- Holds a pair of angular contact bearings down in their seat at the top of a robot's lift screw.
- Datum: screw axis, z 0 on the upper bearing's top face.
- Bearings: 32 mm outside. Only the outer ring may be touched; the inner one turns.
- The bracket round them has its top at z -0.5, with four M3 threads, 8 deep, on a 41 mm circle at 45°.
- A lock nut turns with the screw: 25 mm across up to z 12. Its spanner notches begin at z 6 and must stay within reach.
- A motor plate surrounds the place with a slot 49 mm wide. A pulley turns above z 13.
- Load: the lift's peak force, 2,500 N upward, when the carriage is driven on to its lower stops. A runaway on to them, with the spinning screw and motor behind it, brings about 7.5 kN for a moment.
- Clean room; greased bearings; 400 a year.

A flat ring does this: 48 mm outside, 27 mm inside and 6 mm thick. The outside leaves 0.5 mm to the motor plate's slot on each side. The bore clears the turning lock nut by 1 mm all round and still covers 2.5 mm of the bearing's outer ring. The thickness is all that the nut's notches allow.

The bearings stand 0.5 mm above the bracket, so the ring presses on them alone and the four screws really clamp them.

Under 2,500 N the ring tries to turn inside out between its screws and the bearing, 5.75 mm apart. Across a screw hole that gives 2,500 x 5.75 / (2π) / (7.1 x 6² / 6) = 54 MPa, and 129 from a preload of 6 kN; 303 yields near 200. In a runaway, 7.5 kN give 161 MPa and overcome the preload for a moment; that needs a crash test.

303 cuts freely and needs no coating against rust. The ring is turned from bar, parted off and faced on its second side, and its four 3.4 mm holes are drilled on the mill.

CAD program (build123d, mm):

```python
"""Bearing retainer."""

import math
from build123d import *

UP = (0, 0, 1)
CUT = Mode.SUBTRACT
CLEAR = {2: 2.4, 2.5: 2.9, 3: 3.4, 4: 4.5, 5: 5.5, 6: 6.6, 8: 9, 10: 11}


def ring(diameter, count, start=0, at=(0, 0)):
    turns = [math.radians(start + 360 * k / count) for k in range(count)]
    return [(at[0] + diameter / 2 * math.cos(t), at[1] + diameter / 2 * math.sin(t)) for t in turns]


BEARING_SHOULDER = 27
RETAINER_D, RETAINER_T, RETAINER_HOLES = 48, 6, ring(41, 4, 45)


def disc(diameter, at=(0, 0), bore=0):
    with BuildSketch() as sketch, Locations(at):
        Circle(diameter / 2)
        if bore:
            Circle(bore / 2, mode=CUT)
    return sketch.sketch


def on(axis, level, points):
    """Points (u, v) on the plane square to an axis: (y, z) for x, (x, z) for y, (x, y) for z."""
    return [{"x": (level, u, v), "y": (u, level, v), "z": (u, v, level)}[axis] for u, v in points]


def prism(sketch, axis, start, end, mode=Mode.ADD, draft=0):
    """Extrudes a sketch along an axis; with draft it narrows toward the end."""
    plane = {"x": Plane.YZ.offset(start), "y": Plane.XZ.offset(-start), "z": Plane.XY.offset(start)}[axis]
    way = Vector(on(axis, end - start, [(0, 0)])[0]).normalized()
    profile = plane * sketch
    body = extrude(profile, abs(end - start), dir=way, mode=Mode.PRIVATE if draft else mode)
    if draft:
        walls = [face for face in body.faces() if abs(face.normal_at().dot(way)) < 0.5]
        add(body.solid().draft(walls, Plane(plane.origin, z_dir=way), draft), mode=mode)


def drill(points, way, diameter, depth):
    with Locations(*[Plane(point, z_dir=way) for point in points]):
        Cylinder(diameter / 2, depth, align=(Align.CENTER, Align.CENTER, Align.MIN), mode=CUT)


with BuildPart() as part:
    prism(disc(RETAINER_D, bore=BEARING_SHOULDER), "z", 0, RETAINER_T)
    chamfer(part.edges().filter_by(GeomType.CIRCLE), 0.3)
    drill(on("z", 0, RETAINER_HOLES), UP, CLEAR[3], RETAINER_T)

result = part.part
```
